This nut clamps the two output bearings of a gearhead onto their shaft, and the shaft seal runs on its outside.

- From the nut's front face: M24 × 1 shaft thread from 0.5 to 5.5 mm, then a 24.99 mm ground land from 8 mm on.
- Bearing inner ring, 25 mm bore, 35 mm across its face, at 10 mm.
- Seal for a 35 mm shaft, lip at about 5.4 mm, running at 1200 rpm in oil.
- The front face must not stand out of the housing; a tool reaches it only from there.
- Tightening 30 N·m; thrust up to 4400 N.
- Yearly need: 3,000.

The seal asks for a hard, true track, and a thread alone centres too loosely for that. So the bore has two parts: 6.5 mm of M24 × 1, then a 25 mm pilot that fits the shaft's ground land. The 35 mm outside is hardened and plunge-ground true to that pilot.

C45 turned from bar takes the hardening and is strong enough. 30 N·m gives about 30/(0.2 × 0.024) = 6.2 kN of clamping, above the 4.4 kN thrust.

The nut is 10 mm long, so its front lies flush and its rear meets the bearing. Flats would run close to the seal's track, so a pin spanner turns it by four blind holes in the front face, 2.5 mm wide and 4 deep on a 29 mm circle. The 1 mm long taper at the front edge helps the seal's lip over.

The model, in build123d:

```python
"""Bearing nut."""

import math
from build123d import *

EDGE, LEAD_IN = 0.3, 0.5
TAPER_BEARING = (25, 47, 15)
OUTPUT_SEAL = (35, 52, 7)
NUT_L = 10
NUT_THREAD = 24
SPANNER_CIRCLE, SPANNER_D, SPANNER_DEPTH, SPANNER_HOLES = 29, 2.5, 4, (0, 90, 180, 270)
NUT_THREAD_L = 6.5
NUT_OUTSIDE = [(OUTPUT_SEAL[0] - 1, 0), (OUTPUT_SEAL[0], 1), (OUTPUT_SEAL[0], NUT_L - EDGE), (OUTPUT_SEAL[0] - 2 * EDGE, NUT_L)]
NUT_BORE = [(NUT_THREAD, 0), (NUT_THREAD, NUT_THREAD_L), (TAPER_BEARING[0], NUT_THREAD_L + LEAD_IN), (TAPER_BEARING[0], NUT_L - EDGE), (TAPER_BEARING[0] + 2 * EDGE, NUT_L)]


def polar(r, angle):
    return r * math.cos(math.radians(angle)), r * math.sin(math.radians(angle))


def circle_of(d, angles):
    return [polar(d / 2, a) for a in angles]


def slope(angle):
    return math.tan(math.radians(angle))


def outline(points, plane=Plane.XY):
    """A sketch through (x, y) or (x, y, corner radius)."""
    with BuildSketch(plane) as sketch:
        with BuildLine():
            Polyline(*[p[:2] for p in points], close=True)
        make_face()
        for x, y, radius in [p for p in points if len(p) == 3]:
            fillet(sketch.vertices().sort_by_distance((x, y, 0))[0], radius)
    return sketch.sketch


def section(outside, bore=None):
    """The half section between two contours, or between one and the axis."""
    bore = bore or [(0, z) for d, z, *_ in (outside[0], outside[-1]) if d]
    return outline([(d / 2, *rest) for d, *rest in outside + bore[::-1]], Plane.XZ)


def drilled(d, depth, thread=None, thread_depth=0, mouth=None):
    """A blind hole from z = 0 down, with its 140 degree point, its thread and its countersink."""
    contour = [(0, -depth - d / 2 * slope(20)), (d, -depth)]
    if thread:
        contour += [(d, -thread_depth), (thread, -thread_depth)]
    top = contour[-1][0]
    contour += [(top, (top - mouth) / 2), (mouth, 0)] if mouth else [(top, 0)]
    with BuildPart() as hole:
        revolve(section(contour), Axis.Z)
    return hole.part


def facing_front(z):
    return Plane((0, 0, z), x_dir=(1, 0, 0), z_dir=(0, 0, -1))


with BuildPart() as nut:
    revolve(section(NUT_OUTSIDE, NUT_BORE), Axis.Z)
    with Locations(facing_front(0)), Locations(*circle_of(SPANNER_CIRCLE, SPANNER_HOLES)):
        add(drilled(SPANNER_D, SPANNER_DEPTH), mode=Mode.SUBTRACT)

result = nut.part
```
